- Side wall of a shallow wooden drawer that slides on its bottom board; one shape serves left and right. 400 a year.
- Datums: the wall's front end and lower edge.
- Front end: it sits in a rebate of the drawer's front, 13 mm long and 9 wide.
- Below: a 6 mm bottom board, glued on.
- Above: the case board, 68 up. Wood swells about 1 % across its grain.
- Behind: the case's back, 348 from the front end; it comes up to 4 closer in dry weather.
- The drawer's back is 9 thick and 56 high, centred 324 from the front end. Its ends reach 3 into the wall.
- Loads: 75 N of pull. When someone leans on the open drawer, 330 N downward on the rear top corner, from the case board above, with the support 94 ahead of it.
- Joints are closed with glue and 2.5 x 24 bamboo pegs.

A plain strip sawn from planed 9 mm cedar fills the front's rebate and costs little. The grain runs lengthwise, so the length stays put and only the height moves. Leaning gives 330 x 94 = 31,000 N mm, or 5 MPa.

At 66 high it leaves 2 mm under the case board, against about 0.7 mm of swelling. At 342 long it stays 6 mm off the case's back, and still 2 mm in the driest weather.

A housing 9.5 wide and 3 deep takes the drawer's back, with 0.5 mm for fitting. It runs the full height, so one straight router pass cuts it, and 13 mm of wood remains behind it to take the push of sliding goods.

Four 2 mm pilots, at 20 and 46 up, lead the pegs into front and back. The pattern is even about mid-height, so a wall turned over serves the other side. The sliding faces are waxed.

The model, in FreeCAD:

```python
"""Low drawer side."""

import FreeCAD as App
import Part
from FreeCAD import Vector

LOW_H = 74
DEPTH = 372
END_PLAY = 0.5
RAIL_LIP = 12
BACK_GROOVE_W = 10
INNER_D = DEPTH - RAIL_LIP - BACK_GROOVE_W
TOP_PLAY = 2
REAR_PLAY = 6  # a drawer stays clear of the back when the case shrinks
PROUD = 5
FRONT_T, REBATE, WALL_T, PLY_T = 20, 13, 9, 6  # rebated front, board walls and a plywood bottom
BACK_IN = 18
HOUSING_DEEP = 3
PEG_PILOT = 2
PEG_IN = 20
BOX_Y = FRONT_T - REBATE - PROUD
WALL_L = INNER_D - REAR_PLAY - BOX_Y
HOUSING_Y, HOUSING_W = WALL_L - BACK_IN, WALL_T + END_PLAY
CORNER_PEG_Y = (REBATE / 2, HOUSING_Y)


def wall_height(cell_h):
    return cell_h - TOP_PLAY - PLY_T


def peg_heights(cell_h):
    return PEG_IN, wall_height(cell_h) - PEG_IN


cell_h = LOW_H

housing = Part.makeBox(
    HOUSING_DEEP,
    HOUSING_W,
    wall_height(cell_h),
    Vector(WALL_T / 2 - HOUSING_DEEP, HOUSING_Y - HOUSING_W / 2, 0),
)
pegs = [
    Part.makeCylinder(PEG_PILOT / 2, 2 * WALL_T, Vector(-WALL_T, y, z), Vector(1, 0, 0))
    for y in CORNER_PEG_Y
    for z in peg_heights(cell_h)
]
side = Part.makeBox(WALL_T, WALL_L, wall_height(cell_h), Vector(-WALL_T / 2, 0, 0))
side = side.cut(housing)
for peg in pegs:
    side = side.cut(peg)

result = side
Part.show(result)
```
